Two of these carry current from a slide-on 18 V tool battery into a printed nylon dock: 13 A continuous, 30 A for seconds. x is 0 at the wall that the battery meets and runs toward the battery.

- Battery contact: two sprung leaves, 6 high. They stand 0.4 apart at x 4.5 to 5.5, and press with 5 N each when spread to 1.0. A post closes the space behind them at x 17.4.
- Dock wall: 10 thick, with an upright slot 1.6 x 6.6, centred 5 below the dock's floor.
- Fixing: a 1.7 pilot hole in the floor's underside at x -14.75, 6 to one side of the slot's middle, for a 2.2 tapping screw.
- A 2.5 mm² wire is soldered on behind the wall.
- Batteries are changed daily, and neither pushing nor pulling may shift the part.
- 400 a year.

Brass C260 conducts well and bends without cracking. Tin keeps the contact face clean and takes solder. Flat work with one bend suits laser and brake at this number.

The blade is 1 mm thick, to spread the leaves as they need, and 6 mm high, to match them. Its 6 mm² carries 13 A at 2.2 A/mm². It reaches x 14, well past the pinch and 3.4 mm short of the post.

The tip is ground at 20° from both sides to a 0.2 mm land. That is thinner than the 0.4 mm gap, so the blade wedges the leaves apart instead of butting on them.

Behind the wall, a 1.5 mm shoulder stops the blade when a battery is pulled off. A foot, bent over at 1 mm inside radius, lies against the floor and is screwed there; it takes the push. A 2.4 mm eye beside the foot holds the wire for soldering.

The model, in FreeCAD:

```python
"""Contact blade, drawn on its side. x is 0 on the dock's inner wall, y points up from the middle of the slot, and z runs across the slot from one face of the blade. The foot is screwed to the dock, and the wire is soldered into the eye."""

import math
import FreeCAD as App
import Part
from FreeCAD import Vector

CLEAR = {2.2: 2.4, 2.5: 2.9, 3: 3.4, 4: 4.5, 5: 5.5}  # clearance holes for screws
DOCK_WALL = 10
BLADE_T = 1
BLADE_W = 6
BLADE_OUT = 14
BLADE_TAB = 9
FOOT_L, FOOT_BEND, FOOT_HOLE_AT = 10, 1, 6.5  # the blade's foot
BLADE_LAND, BLADE_BEVEL = 0.2, 20  # its tip is ground from both sides


def plate(corners, thickness):
    """A plate on XY through corners (u, v) or (u, v, corner radius)."""
    points = [Vector(c[0], c[1], 0) for c in corners]
    solid = Part.Face(Part.makePolygon(points + points[:1])).extrude(Vector(0, 0, thickness))
    for c in (c for c in corners if len(c) > 2):
        middle = Vector(c[0], c[1], thickness / 2)
        solid = solid.makeFillet(c[2], [e for e in solid.Edges if e.CenterOfMass.distanceToPoint(middle) < 1e-3])
    return solid


def upright(y):
    """Stands a plate up on XZ, with its thickness running from y towards -y."""
    return App.Placement(Vector(0, y, 0), App.Rotation(Vector(1, 0, 0), 90))


BLADE_SHOULDER, BLADE_END, FOOT_X = 1.5, -DOCK_WALL - BLADE_TAB, -DOCK_WALL - 0.5
BLADE = [(BLADE_END, -BLADE_W / 2 - BLADE_SHOULDER, 1), (-DOCK_WALL, -BLADE_W / 2 - BLADE_SHOULDER), (-DOCK_WALL, -BLADE_W / 2),
         (BLADE_OUT, -BLADE_W / 2, 1), (BLADE_OUT, BLADE_W / 2, 1), (FOOT_X, BLADE_W / 2), (BLADE_END, BLADE_W / 2)]
FOOT_MIDDLE = (BLADE_END + FOOT_X) / 2
FOOT_CORNER = 1.5
BLADE_EYE, BLADE_EYE_AT = 2.4, (FOOT_MIDDLE, -0.5)

rise, drop = BLADE_T + FOOT_BEND, (BLADE_T - BLADE_LAND) / 2
run = drop / math.tan(math.radians(BLADE_BEVEL))

blade = plate(BLADE, BLADE_T)
blade = blade.cut(Part.makeCylinder(BLADE_EYE / 2, BLADE_T, Vector(*BLADE_EYE_AT, 0)))

section = Part.Face(Part.makePolygon([
    Vector(BLADE_END, BLADE_W / 2, 0), Vector(BLADE_END, BLADE_W / 2, BLADE_T),
    Vector(FOOT_X, BLADE_W / 2, BLADE_T), Vector(FOOT_X, BLADE_W / 2, 0),
    Vector(BLADE_END, BLADE_W / 2, 0)]))
bend = section.revolve(Vector(0, BLADE_W / 2, rise), Vector(1, 0, 0), 90)

foot = plate([(BLADE_END, rise), (FOOT_X, rise), (FOOT_X, FOOT_L, FOOT_CORNER), (BLADE_END, FOOT_L, FOOT_CORNER)], BLADE_T)
foot = foot.cut(Part.makeCylinder(CLEAR[2.2] / 2, BLADE_T, Vector(FOOT_MIDDLE, FOOT_HOLE_AT, 0)))
foot.Placement = upright(BLADE_W / 2 + rise)

blade = blade.fuse(bend).fuse(foot).removeSplitter()

for face, way in ((0, 1), (BLADE_T, -1)):
    bevel = plate([(BLADE_OUT - run, face), (BLADE_OUT, face), (BLADE_OUT, face + way * drop)], 2 * BLADE_W)
    bevel.Placement = upright(BLADE_W)
    blade = blade.cut(bevel)

result = blade.removeSplitter()
Part.show(result)
```
